Please close the front of the exoskeleton's battery. The pack slides onto the rear wall of the backpack, and this face ends up against that wall. The wall is flat over the middle 170 mm of its width; beyond that its corners curve away forward with a radius of 40 mm.

Datum: the wall's plane, and the lower edge of the battery case at that plane. The case is 252 mm wide and 90 mm high there. Its top and bottom fall 0.4 mm for each millimetre backward, in line with the direction in which the battery slides; the guides above and below leave only 0.3 mm.

The cell block, 216 × 56 mm and 1.52 kg, is carried by this piece, its centre 31 mm above the datum edge. Its socket faces forward at the same centre and takes a plug of about 16 × 8 mm. Allow for knocks of 5 g. 50 a year.

This is a flat closing plate, but its edges matter. The top and bottom are cut at the case's slope, 0.4 in 1, so that they continue its faces and don't catch in the 0.3 mm gaps as the battery slides in.

I make it 2 mm thick in PA12. The cells are bonded to its rear over most of their 216 × 56 mm face, so a 5 g knock, 75 N, hardly loads the adhesive. The backpack's wall supports the plate from the front over the middle 170 mm; the cell block reaches 23 mm further on each side and stiffens the plate there. The case is bonded on round the rim.

The opening for the plug is 22 × 14 mm with 2 mm corners, which leaves 3 mm all round for a socket that sits slightly off.

At 50 a year nylon powder printing needs no tool, and it gives the sloped edges for nothing. PA12 also insulates, which suits a wall next to cells.

The part in CadQuery (millimetres):

```python
"""Battery lid.

Drawn in the coordinates of the exoskeleton's trunk: X runs backward, Z up, and Y = 0 is the middle.
The wall's plane is X = 299, and the case's lower edge there is at Z = 274.
"""

import cadquery as cq

WALL = 2
BATTERY_X, BATTERY_HALF, BATTERY_TOP, BATTERY_H, BATTERY_FALL = (299, 373), 126, 364, 90, 0.4
CELLS_Z = 305
PACK_BACK = 299


def battery_line(x, down=0):
    """Height of the battery's sloping top."""
    return BATTERY_TOP - BATTERY_FALL * (x - BATTERY_X[0]) - down


front, back = PACK_BACK, PACK_BACK + WALL
side = [(x, battery_line(x, down)) for x, down in ((front, 0), (front, BATTERY_H), (back, BATTERY_H), (back, 0))]

window = (
    cq.Workplane("XY", origin=(PACK_BACK, 0, CELLS_Z))
    .box(WALL, 22, 14, centered=(False, True, True))
    .edges("|X")
    .fillet(2)
)

lid = cq.Workplane("XZ").polyline(side).close().extrude(BATTERY_HALF, both=True).cut(window)

result = lid
```
